A folding warning triangle stands on the roof of a small robot, held by four M3 screws that come up from inside the body. Two of these parts, each on two screws 32 mm apart, take the screws' threads inside the triangle's hollow foot. The foot's floor is 1.9 mm of plastic. Between the two holes it has a slot of 19 x 7 mm, through which leads and their plugs pass; the part mustn't chafe them. Guides leave a space 40.4 mm long and 3.4 mm high at the screws, narrowing to 3.1 mm at the front, and open at the back. The foot is 18 mm deep inside, and the screws stand 8 mm from its front wall. Wind bends each joint with 0.6 N m, and lifting the robot by its triangle pulls with 10 N on each. It is a dry space, but damp air gets in. 20,000 a year.

Threads in a 1.9 mm plastic floor would strip, and a loose nut is hard to hold inside a closed foot. A tapped steel plate slid in from the back solves both, and it spreads the clamping force over the floor.

It is 40 x 14 mm, so the guides keep it square, and in line with the holes lengthwise, while the screws are started from below. From front to back it can slide: pushed home it stands 1 mm too far forward, so the fitter draws it back through the open back until the threads show in the middle of the holes. With the screws on its centre line, 0.6 N m over half the width, 7 mm, is 86 N, or 43 N a screw, plus 5 N from lifting. Three millimetres of mild steel give an M3 thread six turns, ample for that, and fit the height.

The slot in the middle is 20 x 8 mm, 0.5 mm back from the floor's slot all round, so a lead that rises straight touches plastic and not a steel edge. But the plate is 3 mm thick, and a lead that leans over by more than 9 degrees on the way to its plug would rest on the upper edge of a plain slot, which is sharp and would chafe it. So the slot has a 0.5 mm chamfer on both rims, as the plate can go in either way up; it is pressed in after blanking, and the tumbling rounds it, so that a leaning lead rests on a blunt edge. 4.5 mm of steel remain between slot and thread, and 4 mm at the chamfers.

The plate is blanked, the slot's chamfers are pressed in, and then it is drilled and tapped in a jig, tumbled and zinc plated against the damp.

The model, in build123d:

```python
"""Triangle bracket."""

import math
from build123d import *

DRAFT = 1
CUT = Mode.SUBTRACT
FOOT_PITCH = 32
FOOT_L = 40
FOOT_W = 14
FOOT_T = 3
SLOT_L = 19
SLOT_W = 7


def rect(x0, x1, y0, y1, r=0):
    with BuildSketch() as outline:
        with Locations(((x0 + x1) / 2, (y0 + y1) / 2)):
            RectangleRounded(abs(x1 - x0), abs(y1 - y0), r) if r else Rectangle(abs(x1 - x0), abs(y1 - y0))
    return outline.sketch


def oblong(length, width, r=0, at=(0, 0)):
    return rect(at[0] - length / 2, at[0] + length / 2, at[1] - width / 2, at[1] + width / 2, r)


def slot(length, width, at=(0, 0), angle=0):
    with BuildSketch() as outline:
        with Locations(at):
            SlotOverall(length, width, rotation=angle)
    return outline.sketch


def draw(outline, z0, z1, draft=DRAFT, mode=Mode.ADD, on=Plane.XY):
    """Extrudes an outline from z0 to z1 of a plane; it narrows by the draft on its way."""
    prism = extrude(outline, abs(z1 - z0), dir=(0, 0, z1 - z0), mode=Mode.PRIVATE).solid()
    if draft:
        prism = prism.draft(prism.faces() - prism.faces().filter_by(Plane.XY), Plane.XY, draft * math.copysign(1, z1 - z0))
    return add(prism.moved(on.offset(z0).location), mode=mode)


def post(d, z0, z1, draft=DRAFT, mode=Mode.ADD, on=Plane.XY, at=(0, 0)):
    """A round boss or hole, d across at z0."""
    with BuildSketch() as outline:
        with Locations(at):
            Circle(d / 2)
    return draw(outline.sketch, z0, z1, draft, mode, on)


with BuildPart() as bracket:
    draw(oblong(FOOT_L, FOOT_W, 2), 0, FOOT_T, 0)
    draw(slot(SLOT_L + 1, SLOT_W + 1), 0, FOOT_T, 0, CUT)  # stands back from the leads
    rims = [edge for face in bracket.faces().filter_by(Plane.XY) for wire in face.inner_wires() for edge in wire.edges()]
    chamfer(rims, 0.5)  # for leads that lean over; on both faces, as the plate can go in either way up
    with GridLocations(FOOT_PITCH, 0, 2, 1):
        post(3, 0, FOOT_T, 0, CUT)  # M3

result = bracket.part
```
